Design the pin on which a pallet truck's roller arm swings under its fork. The arm turns 58° at each lift and the pin stands still.

Distances are from the fork's centre plane, the same on both sides. The fork holds the pin in 20 mm reamed bores from 66.5 to 87.5 mm, where its outer faces are. Pallet blocks slide past those faces, so nothing may stand out. The arm's two dry-running bushes, 20 mm in bore, reach from 45.5 to 65.5 mm. On the outboard side a 5 mm spring pin crosses the fork's bore at 74 mm and must lock your pin.

Each side carries 11 kN at the rated load, and 22 kN when one roller takes everything. The pin is fitted by hand, from the side. Grit and damp reach it. 400 a year.

Bending decides the steel. Between the middle of the fork's bore at 77 and the middle of the bush at 55.5 the arm is 21.5 mm. A 20 mm pin has a modulus of 785 mm³, so it sees 11,000 × 21.5/785 = 300 MPa at the rated load and 600 at worst. Mild or structural steel would bend, so I use 42CrMo4. Its surface is induction hardened and ground, as the bushes rub on it under 11,000/(20 × 20) = 28 MPa.

The diameter is 19.96, which slides into the bores by hand. At 174 long the pin ends 0.5 inside each face of the fork. Both ends have a 1 mm chamfer to find the bushes.

One 5 mm cross hole at 74 takes the spring pin. It sits inside the fork's bore, outside the stretch between the supports where bending is highest. It stops the pin from both sliding and turning.

The part in build123d (millimetres):

```python
"""Pivot pin."""

from functools import cache
from build123d import *

FORK_W = 175
FORK_T = 6
DOUBLER_T = 15
PIN_D = 20
PIN_PLAY = 0.04
SPRING_PIN_D = 5
UP = (0, 0, 1)
RIGHT = (1, 0, 0)
LOW = (Align.CENTER, Align.CENTER, Align.MIN)


def spot(point, way=UP, across=None):
    """A place whose z axis points along way."""
    return Location(Plane(point, x_dir=across, z_dir=way))


def drill(points, way, d, depth, point=False):
    """Holes that enter at the points and go along way; point leaves the drill's cone."""
    with Locations([spot(p, way) for p in points]):
        Cylinder(d / 2, depth, align=LOW, mode=Mode.SUBTRACT)
        if point:
            with Locations((0, 0, depth)):
                Cone(d / 2, 0, 0.3 * d, align=LOW, mode=Mode.SUBTRACT)


FORK_IN = FORK_W / 2 - FORK_T
PIVOT_LOCK = FORK_IN - DOUBLER_T / 2


def plain_pin(d, length, locks):
    """A pin along z, centred, with cross holes for spring pins."""
    with BuildPart() as part:
        Cylinder(d / 2, length)
        chamfer(part.edges().filter_by(GeomType.CIRCLE), 1)
        drill([(-d / 2, 0, z) for z in locks], RIGHT, SPRING_PIN_D, d)
    return part.part


@cache
def make_pivot_pin():
    return plain_pin(PIN_D - PIN_PLAY, FORK_W - 1, [PIVOT_LOCK])


result = make_pivot_pin()
```
